Purpose: after the battery of the motor's turn counter has run flat, a technician turns a robot's elbow back to zero by eye, and the motor's encoder then gives the exact angle. The eye only has to find the right turn of the motor.

- One motor turn moves the joint by 360 / 81 = 4.4°.
- Two equal scales face each other across the joint: one on a steel ring of Ø145, 20 mm wide, the other on a painted casting of Ø144, 23 mm wide.
- Both are glued on once the true zero has been measured.
- Zero must stand out from the other marks.
- The marks must survive oil and wiping.
- Needed: 1,200 a year.

The ticks must be finer than one motor turn. At 1.8 mm apart on this radius they stand for about 1.4°, a third of a turn. Eleven of them cover 7° to each side.

The plate is 304 sheet, 0.91 mm thick, engraved, cut by laser and rolled to an inside radius of 72.5 mm. That fits the ring; on the casting the ends stand off by about 0.01 mm, so one piece serves both. It is 12 mm wide and 25 mm long, which leaves room on the narrower seat.

The ticks are cut 0.3 mm deep, so wiping doesn't remove them. They start 0.5 mm from one edge. The zero tick is 9 mm long, the end ticks 7.8 and the rest 6. A notch 1.2 mm deep in the opposite edge marks zero again.

CAD program (CadQuery, mm):

```python
"""Head zero plate."""

import math
import cadquery as cq

J3_GEAR_D = 145
ZERO_PLATE, ZERO_PLATE_T, ZERO_TICKS = (12, 25), 0.91, 11
TICK_PITCH, TICK_WIDTH, TICK_DEPTH, TICK_LENGTH = 1.8, 0.15, 0.3, 6
ZERO_NOTCH = 1.2
TICKS = [(TICK_PITCH * k, TICK_LENGTH * (1.5 if k == 0 else 1.3 if abs(k) == ZERO_TICKS // 2 else 1)) for k in range(-(ZERO_TICKS // 2), ZERO_TICKS // 2 + 1)]
HEAD_ZERO_R = J3_GEAR_D / 2
radius = HEAD_ZERO_R

width, length = ZERO_PLATE
middle = radius + ZERO_PLATE_T / 2
plate = (
    cq.Workplane("XZ")
    .moveTo(0, middle)
    .rect(width, ZERO_PLATE_T)
    .revolve(math.degrees(length / middle), (0, 0, 0), (1, 0, 0))
)

top = cq.Workplane("XY", origin=(0, 0, radius + ZERO_PLATE_T))
for y, tick in TICKS:
    groove = (
        top.center(width / 2 - 0.5 - tick / 2, 0)
        .box(tick, TICK_WIDTH, 2 * TICK_DEPTH, combine=False)
        .rotate((0, 0, 0), (1, 0, 0), math.degrees((length / 2 - y) / middle))
    )
    plate = plate.cut(groove)

notch = (
    top.center(-width / 2, 0)
    .polygon(4, 2 * ZERO_NOTCH)
    .extrude(2 * ZERO_PLATE_T, both=True)
    .rotate((0, 0, 0), (1, 0, 0), math.degrees(length / 2 / middle))
)
plate = plate.cut(notch)

result = plate
```
